- Covers the circuit board and motor drivers in an indoor robot. A lamp and fuses on the board must be visible with it shut.
- Datum: robot's vertical centre axis; y to the rear, mm.
- Box rim: an arc of radius 160, cut off at y 65.5 and x ±109.5, with 6 mm corners.
- Five M3 inserts in the rim: (±55, 71.5), (±99, 118), (0, 154).
- One blade fuse, at (−43, 104.5), must be changed without taking the lid off; a rubber plug for a 32 mm hole in 3 mm sheet is available.
- Drips from above must not run into the box.
- Room: ribs of the outer shell at radius 163.5; frame uprights with corners at (±110, 65).
- No load but its own weight and a hand.
- 15 a year.

Seeing the lamp and fuses calls for a clear sheet, and a flat outline with round holes is a plain laser job. Cast acrylic, 3 mm thick, suits the plug's groove and cuts with a clean edge.

The lid overhangs the rim by 2 mm all round, so water drips off outside the walls. That gives a radius of 162, which still clears the shell's ribs by 1.5 mm. The front corners are rounded to 8 mm; left square they would run into the frame's uprights, and rounded they pass with about 1 mm.

Acrylic cracks at tight holes, so the M3 screws get 3.8 mm holes, with 6 mm of sheet between hole and edge. The fuse has its own 32 mm hole, shut by the rubber plug, wide enough for two fingers or a puller.

CAD program (FreeCAD, mm):

```python
"""Box lid. Clear, so that the board's lamp and fuses are seen. Its eaves drip outside the walls."""

import math
import FreeCAD as App
import Part
from FreeCAD import Vector

BOARD_Y = 106
BOX_W = 219
BOX_FRONT = 65.5
BOX_R = 160
BOX_CORNER = 6
BOX_COLUMN_ANGLES = (50, 90, 130)
BOX_BOSS_X = 55
LID_T = 3
LID_EAVES = 2
FUSE_AT = (-43, -1.5)
FUSE_WAY_D = 32
CLEAR = {2: 2.4, 2.5: 2.9, 3: 3.4, 4: 4.5, 5: 5.5, 8: 8.5}  # clearance holes
SIDES = (-1, 1)


def polar(r, angle):
    return r * math.cos(math.radians(angle)), r * math.sin(math.radians(angle))


BOX_COLUMNS = [polar(BOX_R - BOX_CORNER, a) for a in BOX_COLUMN_ANGLES]
LID_SPOTS = BOX_COLUMNS + [(s * BOX_BOSS_X, BOX_FRONT + BOX_CORNER) for s in SIDES]
FUSE_WAY = (FUSE_AT[0], BOARD_Y + FUSE_AT[1])


def box_plate(t, grow=0):
    disc = Part.makeCylinder(BOX_R + grow, t)
    width = BOX_W + 2 * grow
    block = Part.makeBox(width, BOX_R, t, Vector(-width / 2, BOX_FRONT - grow, 0))
    plate = disc.common(block)
    corners = [e for e in plate.Edges if e.BoundBox.ZLength > t / 2]
    return plate.makeFillet(BOX_CORNER + grow, corners)


def through(spots, d):
    """Round holes through the lid."""
    return [Part.makeCylinder(d / 2, LID_T + 2, Vector(x, y, -1)) for x, y in spots]


lid = box_plate(LID_T, LID_EAVES)
holes = through(LID_SPOTS, CLEAR[3] + 0.4)
holes += through([FUSE_WAY], FUSE_WAY_D)

result = lid.cut(holes)
Part.show(result)
```
